When the tool is released, a floating air cylinder has to grip the spindle shaft, so that its force passes no bearing. Your part is its floor and its grip. Heights start at two fixed rests, 28 to 34 mm from the axis on ±y, where it stands when vented. The shaft nut is 40 across with a 48 collar from 11.5 to 17.5; an encoder wheel, 49 across, ends at 3.5. Clear them all at rest; after 1 mm of lift, pull on the collar with up to 5.3 kN. The drawbar ends at 32.5. A liner sits at 48.5, bore 63, outline 69 square with 85.6 round corners; its four M4 screws, on a 37.5 radius at 45 degrees, end at 38.5. A 15.9 ram slides on the axis. Six springs on a 20 radius, 16 across and 25.5 long, hold its piston at 61. It goes in sideways, along x. Its round corners are then guided in an 86 bore, and wires pass the flats on ±x. A clip holds them on each flat, with an M3x6 screw at 41, 7 mm off the middle: toward +y on the +x flat, toward -y on the other. 300 yearly.

Going in sideways decides the shape: two legs with straight, parallel claws that slide under the collar. The legs stand 50 mm apart, 1 mm clear of the collar and 0.5 of the wheel on each side. The claws are 41.5 apart and end 1 mm below the collar, so the shaft turns free until the cylinder lifts.

Each claw takes 2.65 kN. The legs are 32 wide and 9.5 thick, and the pull acts at most 9 mm off their middle: 2,650 × 9 / 481 + 2,650 / 304 = 58 MPa, which 6061-T6 carries easily.

The floor is 15 thick and starts 1 mm behind the drawbar. Pockets of 16.6 mm seat the springs at 35.5, which gives them their length and leaves 2 mm of floor. The M4 screws hold in 10 mm of thread, and a 2 mm spigot centres the liner.

It is milled in one piece and hard anodised, because claws and ram hole see rubbing at every tool change.

CAD program (FreeCAD, mm):

```python
"""Catch. Floor of the lowest liner. It stands on the two fixed rests, with two claws under the collar of the shaft nut.
Heights here count from the spindle's nose face, which puts the rests at 213.5."""

import math
import FreeCAD as App
import Part
from FreeCAD import Vector


def polar(r, angle):
    return r * math.cos(math.radians(angle)), r * math.sin(math.radians(angle))


def circle_of(r, count, start=0):
    return [polar(r, start + 360 * i / count) for i in range(count)]


HOUSING_Z = 6
HOUSING_H = 207
STAGES = 3
BASE_Z = HOUSING_Z + HOUSING_H
ROOM_D = 86
PLAY = 0.1
REAR_W = 9
REAR_Z = 191
REAR_END_Z = REAR_Z + 2 * REAR_W
WHEEL_H = 8
REAR_NUT_Z = REAR_END_Z + WHEEL_H
REAR_NUT_D = 40
REAR_NUT_H = 14
CATCH_D = 48
CATCH_H = 6
SHAFT_L = REAR_NUT_Z + REAR_NUT_H
REST_Z = BASE_Z + 0.5
CLIP_Y = 7
CLIP_TAP = 6
DRAW_STROKE = 8.5
DISC_Z = 76
DISC_H = 142
PLUNGER_Z = DISC_Z + DISC_H
PLUNGER_H = 28
BORE, LINER_W, LINER_D, LINER_SPIGOT, CEILING, TOP_CEILING = 63, 69, ROOM_D - 0.4, 2, 3, 8.5
PISTON_H = 6
RAM_D = 16
RAM_GAP = 1
FLOAT = 1
STROKE = FLOAT + RAM_GAP + DRAW_STROKE
BORE_H = LINER_SPIGOT + STROKE + PISTON_H
LINER_H, TOP_LINER_H = BORE_H + CEILING, BORE_H + TOP_CEILING
LEG_W, LEG_SPAN, CLAW_SPAN, CLAW_H, CLAW_Z = 32, CATCH_D + 2, REAR_NUT_D + 1.5, 6, SHAFT_L - CATCH_H - FLOAT
FLOOR_Z, FLOOR_H = PLUNGER_Z + PLUNGER_H + RAM_GAP, 15
LINER_ZS = [FLOOR_Z + FLOOR_H + i * LINER_H for i in range(STAGES)]
LINER_TOP = LINER_ZS[-1] + TOP_LINER_H
LINER_SCREWS = circle_of(37.5, 4, 45)
RETURN_SPRINGS, SPRING_POCKET_D, SPRING_Z = circle_of(20, 6), 16.6, FLOOR_Z + 2
CLIP_ZS = [FLOOR_Z + FLOOR_H / 2, LINER_TOP - TOP_CEILING / 2]


def pockets(places, d, z0, z1):
    """Flat-bottomed holes between two heights."""
    return [Part.makeCylinder(d / 2, abs(z1 - z0), Vector(x, y, min(z0, z1))) for x, y in places]


def point(d):
    """Length of a 140 degree drill point."""
    return d / 2 * math.tan(math.radians(20))


def side_tapped(places, d, pitch, depth):
    """Blind threads square to the faces that look along x."""
    core, end = round(d - pitch, 1), depth + 3 * pitch
    holes = []
    for place in places:
        inward = Vector(-1 if place.x > 0 else 1, 0, 0)
        holes += [
            Part.makeCylinder(d / 2, depth, place, inward),
            Part.makeCylinder(core / 2, end, place, inward),
            Part.makeCone(core / 2, 0, point(core), place + inward * end, inward),
        ]
    return holes


def liner_block(z0, z1):
    """Its round corners are guided; the wires pass its flats."""
    block = Part.makeBox(LINER_W, LINER_W, z1 - z0, Vector(-LINER_W / 2, -LINER_W / 2, z0))
    return block.common(Part.makeCylinder(LINER_D / 2, z1 - z0, Vector(0, 0, z0)))


def liner_spigot(z, c=0.4):
    r = (BORE - PLAY / 2) / 2
    straight = LINER_SPIGOT - c
    return [
        Part.makeCylinder(r, straight, Vector(0, 0, z)),
        Part.makeCone(r, r - c, c, Vector(0, 0, z + straight)),
    ]


def clip_screws(z):
    return [Vector(side * LINER_W / 2, side * CLIP_Y, z) for side in (-1, 1)]


top = LINER_ZS[0]

profile = [(LINER_W / 2, REST_Z), (LINER_W / 2, FLOOR_Z), (LEG_SPAN / 2, FLOOR_Z), (LEG_SPAN / 2, CLAW_Z), (CLAW_SPAN / 2, CLAW_Z),
           (CLAW_SPAN / 2, CLAW_Z - CLAW_H), (LEG_SPAN / 2, CLAW_Z - CLAW_H), (LEG_SPAN / 2, REST_Z)]
points = [Vector(-LEG_W / 2, y, z) for y, z in profile]
leg = Part.Face(Part.makePolygon(points + points[:1])).extrude(Vector(LEG_W, 0, 0))
legs = [leg, leg.mirror(Vector(0, 0, 0), Vector(0, 1, 0))]

part = liner_block(FLOOR_Z, top).multiFuse(liner_spigot(top) + legs).removeSplitter()
part = part.cut(pockets([(0, 0)], RAM_D + 2 * PLAY, FLOOR_Z, top + LINER_SPIGOT))
part = part.cut(pockets(RETURN_SPRINGS, SPRING_POCKET_D, SPRING_Z, top + LINER_SPIGOT))
part = part.cut(pockets(LINER_SCREWS, 4, FLOOR_Z, top))
part = part.cut(side_tapped(clip_screws(CLIP_ZS[0]), 3, 0.5, CLIP_TAP))

result = part.removeSplitter()
Part.show(result)
```
